This is the wearing tip of a spot welder, two per machine and 400 a year for new machines. It presses on steel sheet with 1.3 to 3.2 kN while up to about 12,800 A flows. It fits a holder with a 14.8 mm taper bore, 1:10 on diameter and 20 mm deep, and must come off by hand tool without loosening anything else. A 6 mm water tube reaches up to 7 mm beyond the holder's end into the electrode, and the water has to return round it. Tip and work get hot at every spot.

Heat and pressure meet at the face. It is 6 mm across, so 3.2 kN gives 113 MPa, which CuCr1Zr bears hot where plain copper would mushroom.

The cone is turned 0.06 mm over size and 16 mm long. At 1:10 it stands about 0.6 mm proud when pushed in by hand. To drive it fully home would take about 16 kN at a friction of 0.15, so the weld force of up to 3.2 kN presses it in by only about 0.1 mm. The 0.5 mm that is left does no harm: the cone is tight, and the 16 mm body stays clear of the holder. Its half angle of 2.9° locks by friction, so no thread is needed. The 16 mm body has a plain cylinder 12.5 mm long to grip and twist.

A 9 mm hole, 29 mm deep, brings water to within about 9 mm of the face at the drill's point. It leaves 1.5 mm round the tube for the return and 6 mm beyond the tube's end. Of the copper in front of the hole, 6 mm may be dressed away as the face wears. Then the electrode must be changed, while 3 mm still covers the water. Cone and hole are turned in one chucking, so the thin wall at the cone's end stays even.

CAD program (OpenSCAD, mm):

```openscad
// Electrode.

$fn = 96;

PRESS = 0.06;
CONE_D = 14.8;  // electrode cone 14.8, 1:10
CONE_TAPER = 0.1;
CONE_L = 16;
TIP_L = 25;
TIP_D = 16;
TIP_FACE = 6;
TIP_BORE = 9;
TIP_BORE_DEPTH = 29;
POINT = 0.3;  // length of a 118 degree drill point, in diameters
eps = 0.01;

CONE_R = (CONE_D + PRESS) / 2;
CONE_END_R = (CONE_D + PRESS - CONE_TAPER * CONE_L) / 2;

// Points of a counterclockwise arc of radius r from a to b, ends included.
function arc(a, b, r, steps = 12) =
    let (
        chord = b - a,
        half = norm(chord) / 2,
        left = [-chord[1], chord[0]] / norm(chord),
        centre = (a + b) / 2 + left * sqrt(r * r - half * half),
        middle = atan2(-left[1], -left[0]),
        spread = asin(half / r)
    )
    [for (i = [0 : steps])
        let (angle = middle + spread * (2 * i / steps - 1))
        centre + r * [cos(angle), sin(angle)]];

// Outer profile as (radius, z) points, closed on the axis.
ELECTRODE_PROFILE = concat(
    [[0, -TIP_L], [TIP_FACE / 2, -TIP_L]],
    arc([TIP_D / 2 - 0.8, 5 - TIP_L], [TIP_D / 2, 7 - TIP_L], 3.5),
    [
        [TIP_D / 2, -5.5],
        [CONE_R, -4.5],
        [CONE_R, 0],
        [CONE_END_R + 0.025, CONE_L - 0.5],
        [CONE_END_R - 0.4, CONE_L],
        [0, CONE_L]
    ]
);

// Drilling down from z = 0, with a pointed end below its full depth.
module drill(d, depth) {
    rotate_extrude()
        polygon([
            [0, -depth - POINT * d],
            [d / 2, -depth],
            [d / 2, eps],
            [0, eps]
        ]);
}

difference() {
    rotate_extrude()
        polygon(ELECTRODE_PROFILE);
    translate([0, 0, CONE_L])
        drill(TIP_BORE, TIP_BORE_DEPTH);
}
```
